- Upright plate that ties together the running gear on one side of a tracked robot. Datum: robot's middle and ground; (rearward, up) in mm.
- Behind it: four struts, 32 wide, one at each road wheel.
- Road wheel axles, M12: (−300, 64), (−83.3, 64), (133.3, 64), (350, 64). A kerb puts 4 kN on one, 54 outboard.
- Strut screws, M5: (−252.4, 210.5), and 154 above the other three axles.
- Roller axle, M12: (−285, 277).
- Bearing housing at (462, 226): nose 58, flange 94, four M6 on radius 40, and midway between them four more screws that a key must reach.
- Tensioner at (−462, 192): M5 at (±19, ±27) and (106, ±24) from there.
- Behind the plate there: a disc 146 across, then the flange of the robot's cross tube, into which the four screws at (±19, ±27) run.
- Cover posts, M5: (−220, 216), (25, 216), (315, 216), (420, 112), (−191.7, 90), (25, 90), (241.7, 90), (−356, 246), (−390, 100), (−302, 150).
- The track's edge runs 9.2 outboard of the struts.
- Mud, rain; 50 a year, left and right.

All the interfaces are holes in one plane, so a flat plate does the job, and one blank serves both sides. It is laser-cut from 4.76 mm 6061-T6, which leaves 4.4 mm to the track's edge. If the plate took the 4 kN alone, the axle would bear on it with 4,000 / (12 × 4.76) = 70 MPa. In fact each road wheel's axle clamps it to a strut, which takes the bending.

The outline follows the wheels: radius 78 at the nose, 54 round the bearing housing, and 30 under the end axles. A lug rises to the roller.

Three windows, 148 high and 183 wide, take out weight between the axles. The webs between them are 34 mm, just wider than a strut. A lobe on each window's sill carries a cover post at 90 mm. Another window, 56 mm across, lies below the bearing housing. The eight 6.6 mm holes round the housing, four for its screws and four for the key, are drilled.

The model, in build123d:

```python
"""Side plate."""

import math
from build123d import *

PLATE_T = 4.76
CLEAR = {2.5: 2.9, 3: 3.4, 4: 4.5, 5: 5.5, 6: 6.6, 8: 9, 12: 12.5}
BAND = 6
RIB_H = 8
ROAD_D = 100
SPROCKET_AT, IDLER_AT, ROLLER_AT = (462, 226), (-462, 192), (-285, 277)
ROAD_Z = ROAD_D / 2 + BAND + RIB_H
ROAD_ENDS, ROAD_WHEELS = (-300, 350), ("front", "second", "third", "rear")
ROAD_PITCH = (ROAD_ENDS[1] - ROAD_ENDS[0]) / (len(ROAD_WHEELS) - 1)
ROAD_AT = [(ROAD_ENDS[0] + k * ROAD_PITCH, ROAD_Z) for k in range(len(ROAD_WHEELS))]
AXLE_THREAD = 12
STRUT_LEANS = (18, 0, 0, 0)  # the front one leans back to reach the tub
STRUT_SCREW = 154
STRUT_SCREWS = [(y + STRUT_SCREW * math.sin(math.radians(lean)), z + STRUT_SCREW * math.cos(math.radians(lean))) for (y, z), lean in zip(ROAD_AT, STRUT_LEANS)]
COVER_END_R = 78
COVER_FOOT_R = 30
PLATE_TAIL_R, TAIL_WINDOW_AT, TAIL_WINDOW_D = 54, (396, 166), 56  # round the bearing housing, and a window below it
COVER_DIP, COVER_BLEND = [(-405, 281), (-300, 240), (410, 232), (450, 312)], 14  # between its ears
BAYS_Y, BAY_WEB, BAY_Z, BAY_CORNER = [y + ROAD_PITCH / 2 for y, _ in ROAD_AT[:-1]], 34, (54, 202), 22  # windows between the wheels
LOBE_W, LOBE_Z = 24, 90  # for the lower cover posts, well above the drive lugs on the track's lower run
RAIL_Z = 216
COVER_STANDOFFS = [(-220, RAIL_Z), (420, 112), *[(y, LOBE_Z) for y in BAYS_Y]]
RAIL_STANDOFFS = [(25, RAIL_Z), (315, RAIL_Z)]
NOSE_STANDOFFS = [(-356, 246), (-390, 100), (-302, 150)]
FLANGE_SCREWS = [(x, y) for x in (-19, 19) for y in (-27, 27)]
GUIDE_SCREWS = [(106, y) for y in (-24, 24)]
HOUSING_CORE = 58
DRIVE_SCREW_R = 40


def ring_of(radius, count, start=0):
    """Points evenly spaced on a circle."""
    return [(radius * math.cos(math.radians(start + 360 * k / count)), radius * math.sin(math.radians(start + 360 * k / count))) for k in range(count)]


def between(ends, width, corner, turn=0):
    """A rounded rectangle between two places on x, or turned by 90 degrees, on y."""
    with BuildSketch() as outline:
        with Locations(Rot(0, 0, turn) * Pos(sum(ends) / 2, 0)):
            RectangleRounded(ends[1] - ends[0], width, corner)
    return outline.sketch


def holes(diameter, spots, depth=None):
    """Holes at these spots, along their z axes."""
    with Locations(*spots):
        Hole(diameter / 2, depth)


def tangents(wheels):
    """For wheels (y, z, radius) in anticlockwise order: the bearing at which a band leaves each."""
    return [math.atan2(b[1] - a[1], b[0] - a[0]) - math.acos((a[2] - b[2]) / math.dist(a[:2], b[:2])) for a, b in zip(wheels, wheels[1:] + wheels[:1])]


def wrapped(wheels, offset=0):
    """The line of a band drawn tight round these wheels."""
    def on(wheel, angle):
        return wheel[0] + (wheel[2] + offset) * math.cos(angle), wheel[1] + (wheel[2] + offset) * math.sin(angle)

    leaves = tangents(wheels)
    with BuildLine() as band:
        for k, wheel in enumerate(wheels):
            meets, wrap = leaves[k - 1], (leaves[k] - leaves[k - 1]) % math.tau
            ThreePointArc(on(wheel, meets), on(wheel, meets + wrap / 2), on(wheel, meets + wrap))
            Line(on(wheel, meets + wrap), on(wheels[(k + 1) % len(wheels)], meets + wrap))
    return band.wire()


DRIVE_SCREWS, PLATE_SCREWS = ring_of(DRIVE_SCREW_R, 4, 45), ring_of(DRIVE_SCREW_R, 4)


def side_outline(tail=COVER_END_R):
    """Round ends inside the track's loop, with a dip between them; x runs rearward, y up."""
    ends = [(*SPROCKET_AT, tail), (*IDLER_AT, COVER_END_R), (*ROAD_AT[0], COVER_FOOT_R), (*ROAD_AT[-1], COVER_FOOT_R)]
    with BuildSketch() as outline:
        add(Face(wrapped(ends)))
        Polygon(*COVER_DIP, align=None, mode=Mode.SUBTRACT)
        fillet(outline.vertices().filter_by(lambda v: COVER_DIP[0][0] < v.X < COVER_DIP[-1][0] and v.Y > SPROCKET_AT[1]), COVER_BLEND)
    return outline.sketch


def bay_window():
    """The side plate's window between two struts, with a lobe on its sill."""
    with BuildSketch() as window:
        add(between(BAY_Z, ROAD_PITCH - BAY_WEB, BAY_CORNER, 90))
        SlotCenterPoint((0, BAY_Z[0]), (0, LOBE_Z), LOBE_W, mode=Mode.SUBTRACT)
        fillet(window.vertices().filter_by(lambda v: abs(v.X) < LOBE_W and v.Y < BAY_Z[0] + 1), 8)
    return window.sketch


lug = [(*ROLLER_AT, 20), (ROLLER_AT[0] - 30, 215, 20), (ROLLER_AT[0] + 40, 215, 20)]
window = bay_window()
with BuildPart() as plate:
    with BuildSketch():
        add(side_outline(PLATE_TAIL_R))
        add(Face(wrapped(lug)))
        with Locations(*[(y, 0) for y in BAYS_Y]):
            add(window, mode=Mode.SUBTRACT)
    extrude(amount=PLATE_T)
    holes(HOUSING_CORE + 0.3, [SPROCKET_AT])
    holes(TAIL_WINDOW_D, [TAIL_WINDOW_AT])
    holes(CLEAR[6], [Pos(SPROCKET_AT) * Pos(at) for at in PLATE_SCREWS + DRIVE_SCREWS])  # a key reaches the gearbox's screws through the second four
    holes(CLEAR[AXLE_THREAD], [*ROAD_AT, ROLLER_AT])
    holes(CLEAR[5], [*STRUT_SCREWS, *COVER_STANDOFFS, *RAIL_STANDOFFS, *NOSE_STANDOFFS, *[Pos(IDLER_AT) * Pos(at) for at in FLANGE_SCREWS + GUIDE_SCREWS]])

result = plate.part
```
